Where a 7 mm polyurethane-sheathed lead leaves a motor's plastic cover, something must seal the hole to IP65 and keep pull, push and twist away from the soldered joints inside. The cover's wall is 1.6 mm thick and has a slot, 9 mm wide and round above the lead, which flares by 2° a side down to an open end at the cover's rim, 6.4 mm below the lead's axis; there a flat rubber gasket closes it when the cover is screwed down. Inside, the roof is 5.1 mm above the lead's axis. Two leads a motor make 60,000 a year.

The slot is open at the rim, so the boot can be a finished part of the lead and simply drop in before the cover is fitted. It is moulded straight onto the sheath in TPU, which bonds to polyurethane, so there is no leak path along the sheath's outside.

The neck has the slot's shape with 0.15 mm more all round, and its foot stands equally proud toward the gasket. Screwing down the cover squeezes both.

A 12 mm collar, 1.5 mm thick, lies outside the wall and stops push. Inside, a flange 14 mm wide and 3 mm thick stops pull. It rises 4.9 mm over the lead's axis, 0.2 mm under the roof, so it overlaps the slot's top by only 0.4 mm and holds mainly at its sides. The neck's straight flanks stop twist.

The model, in CadQuery:

```python
"""Lead boot. Moulded on the sheath, which runs along x. The wall, x = -WALL to 0, is caught between collar and flange, and the foot stands on the gasket."""

import math
import cadquery as cq

MOULD_R = 0.5  # corners of the flange
WALL = 1.6  # of the cover
GASKET_GAP = 0.8  # squeezed
COVER_R = 0.5
SEAT_Y = 29.1  # milled seat of the cover
BOSS = (12, 1.5)  # collar of the lead boot: diameter and length
LEAD_D = 7
LEAD_Y = 36.3
BOOT_SLOT = (9, 2)  # in the wall, open to the rim: width and flare
BOOT_SQUEEZE = 0.15  # of the neck in the slot, and of the foot on the gasket
BOOT_FLANGE = (14, 4.9, 3)  # behind the wall: width, height over the lead, thickness
SHEATH_OVER = (0.5, 2)  # where the mould shuts on the sheath, inside and outside


def tan(angle):
    return math.tan(math.radians(angle))


LEAD_H = LEAD_Y - SEAT_Y
BOOT_FOOT = LEAD_H - GASKET_GAP  # from the lead's middle to the cover's rim
BOOT_FACE = cq.Plane(origin=(0, 0, 0), xDir=(0, 0, 1), normal=(-1, 0, 0))


def boot_slot(more=0):
    """Round about the lead, and flared toward the rim, which lies toward -y."""
    r, foot = BOOT_SLOT[0] / 2 + more, BOOT_FOOT + more
    flare = r + foot * tan(BOOT_SLOT[1])
    return (
        cq.Workplane(BOOT_FACE)
        .moveTo(r, 0)
        .threePointArc((0, r), (-r, 0))
        .lineTo(-flare, -foot)
        .lineTo(flare, -foot)
        .close()
    )


SHEATH = (-WALL - BOOT_FLANGE[2] - SHEATH_OVER[0], BOSS[1] + SHEATH_OVER[1])


def lead_end():
    """The end of a lead, as far as the boot's mould holds it."""
    return (
        cq.Workplane("YZ")
        .workplane(offset=SHEATH[0])
        .circle(LEAD_D / 2)
        .extrude(SHEATH[1] - SHEATH[0])
    )


wide, high, thick = BOOT_FLANGE
flange_h = high + BOOT_FOOT + BOOT_SQUEEZE

collar = cq.Workplane("YZ").circle(BOSS[0] / 2).extrude(BOSS[1]).faces(">X").edges().fillet(COVER_R)
neck = boot_slot(BOOT_SQUEEZE).extrude(WALL)
flange = (
    cq.Workplane(BOOT_FACE)
    .workplane(offset=WALL)
    .center(0, high - flange_h / 2)
    .rect(wide, flange_h)
    .extrude(thick)
    .edges("|X")
    .fillet(MOULD_R)
)

result = collar.union(neck).union(flange).cut(lead_end())
```
